The belt that tilts a robot's wrist turns back round an idler at the elbow end. The idler is a bare drawn-cup needle bearing with no inner ring: 16 mm across the needles, 22 mm outside, 12 mm wide. We need what it turns on.

Datum: the flat face of the tension block that carries it.

- The block has an M4 thread, 7.5 mm deep, on the idler's axis.
- The belt's middle, and so the bearing's, lies 6.3 mm from the face.
- A cover lies 16.3 mm from the face.
- The bearing must not wander off sideways.
- Load: both runs of the belt pull the same way, 2 x 204 = 408 N at the peak. The idler turns slowly, to and fro.

Dry surroundings, grease for life. Quantity: 150 a year.

Needles that run straight on the post need a hard, smooth track, so I turn it from 16MnCr5, case-harden it to 60 HRC and grind it. Soft steel would be marked by the rollers.

The track is Ø16 and 12.6 mm long, which leaves the 12 mm bearing 0.3 mm at each side. The block's face stops it at one end and a Ø20 head, 1.7 mm thick, at the other. A 0.5 mm fillet eases the corner under the head. In all it stands 14.3 mm high, 2 mm short of the cover.

An M4 screw through the middle holds it, with its head countersunk so that nothing stands out. The belt's 408 N acts 6.3 mm from the face, 2.6 N m, which is only about 6 MPa in the post. Sliding matters more: at a friction of 0.15 the screw must clamp with 2.7 kN, which is close to what an M4 can give, so it must be properly tightened.

The model, in CadQuery:

```python
"""Idler post."""

import cadquery as cq

CLEARANCE = {2.5: 2.9, 3: 3.4, 4: 4.5, 5: 5.5, 6: 6.6}
SUNK_HEAD = 2.24  # ISO 10642 head, in diameters
LEAD_IN = 0.5
IDLER_NEEDLE = (16, 22, 12)
BELT_5_Y = 37
POST_HEAD = (20, 1.7)
POST_FILLET = 0.5
IDLER_Y = BELT_5_Y - IDLER_NEEDLE[2] / 2
POST_Y0, POST_Y1 = IDLER_Y - 0.3, IDLER_Y + IDLER_NEEDLE[2] + 0.3

POST_TRACK = POST_Y1 - POST_Y0
POST_TOP = POST_TRACK + POST_HEAD[1]

post = (
    cq.Workplane("XY")
    .moveTo(CLEARANCE[4] / 2, 0)
    .lineTo(IDLER_NEEDLE[0] / 2 - LEAD_IN, 0)
    .lineTo(IDLER_NEEDLE[0] / 2, LEAD_IN)
    .lineTo(IDLER_NEEDLE[0] / 2, POST_TRACK - POST_FILLET)
    .tangentArcPoint((POST_FILLET, POST_FILLET), relative=True)
    .lineTo(POST_HEAD[0] / 2, POST_TRACK)
    .lineTo(POST_HEAD[0] / 2, POST_TOP - 0.3)
    .lineTo(POST_HEAD[0] / 2 - 0.3, POST_TOP)
    .lineTo(SUNK_HEAD * 4 / 2, POST_TOP)
    .lineTo(CLEARANCE[4] / 2, POST_TOP - (SUNK_HEAD * 4 - CLEARANCE[4]) / 2)
    .close()
    .revolve(360, (0, 0, 0), (0, 1, 0))
)

result = post
```
